A 2 kg battery is strapped down on the flat top plate of a drone. Something has to stop it from sliding and keep it off the screw heads.

Two pads do this, one ahead of the strap and one behind; 4,000 a year.
- Screw heads stand 1.65 mm above the plate. Two of them leave 61 mm between them, left to right, where the pad goes.
- Fore and aft there are 23 mm between a window in the plate and two key holes that must stay open.
- A landing at 3 g presses the battery down with about 59 N, shared by both pads.
- The pad stays on the plate when the battery is changed. It sees sun, damp and cold.

Grip and weather resistance point to chloroprene rubber, moulded in one piece. The pad measures 55 x 20 mm, which fits between the screw heads and clears the window and the key holes.

At 2 mm it stands 0.35 mm above the heads. The landing load hardly squeezes it. The battery rests on the tops of 193 studs, each 1.14 mm square, about 250 mm² in all: 59 / 2 over 250 mm² is 0.12 MPa if spread evenly. At a modulus of about 3 MPa, that shortens the 0.4 mm studs by about 0.02 mm.

The top is a diamond tread of small square studs, turned by 45°. Each is 1.6 mm wide at its foot and 0.4 mm high, with flanks sloped at 30° so that the rubber leaves the mould easily. The underside is plain and flat for a self-adhesive backing, so the pad needs no holes in the plate.

The part in build123d (millimetres):

```python
"""Battery pad."""

import math
from build123d import *

CORNER = 1  # default corner radius in slot(); the studs are drawn with sharp corners
PAD_L = 55
PAD_W = 20
PAD_T = 2
PAD_CORNER = 0.5
STUD, STUD_PITCH, STUD_H, STUD_TAPER = 1.6, 3, 0.4, 30


def outline(corners):
    """A face through corners (x, y, radius), each rounded by its radius."""
    points = [Vector(x, y) for x, y, _ in corners]
    if sum(a.cross(b).Z for a, b in zip(points, points[1:] + points[:1])) < 0:
        return outline(corners[::-1])
    edges, ends = [], []
    for k, (_, _, radius) in enumerate(corners):
        here = points[k]
        back, on = (points[k - 1] - here).normalized(), (points[(k + 1) % len(points)] - here).normalized()
        half = math.radians(back.get_angle(on)) / 2
        run = radius / math.tan(half)
        ends.append((here + back * run, here + on * run))
        if radius:
            crest = here + (back + on).normalized() * (radius / math.sin(half) - radius)
            edges.append(Edge.make_three_point_arc(ends[k][0], crest, ends[k][1]))
    edges += [Edge.make_line(a[1], b[0]) for a, b in zip(ends, ends[1:] + ends[:1])]
    return Face(Wire(edges))


def slot(x, y, width, length, radius=CORNER):
    return [(x + a * width / 2, y + b * length / 2, radius) for a, b in ((-1, -1), (1, -1), (1, 1), (-1, 1))]


step = STUD_PITCH / 2
across, along = (int((size / 2 - STUD / math.sqrt(2)) / step) for size in (PAD_W, PAD_L))
studs = [(i * step, j * step, PAD_T - STUD_H) for i in range(-along, along + 1) for j in range(-across, across + 1) if (i + j) % 2 == 0]
stud = Rot(Z=45) * Solid.extrude_taper(outline(slot(0, 0, STUD, STUD, 0)), (0, 0, STUD_H), STUD_TAPER)
with BuildPart() as pad:
    with BuildSketch():
        RectangleRounded(PAD_L, PAD_W, PAD_CORNER)
    extrude(amount=PAD_T - STUD_H)
    with Locations(studs):
        add(stud)

result = pad.part
```
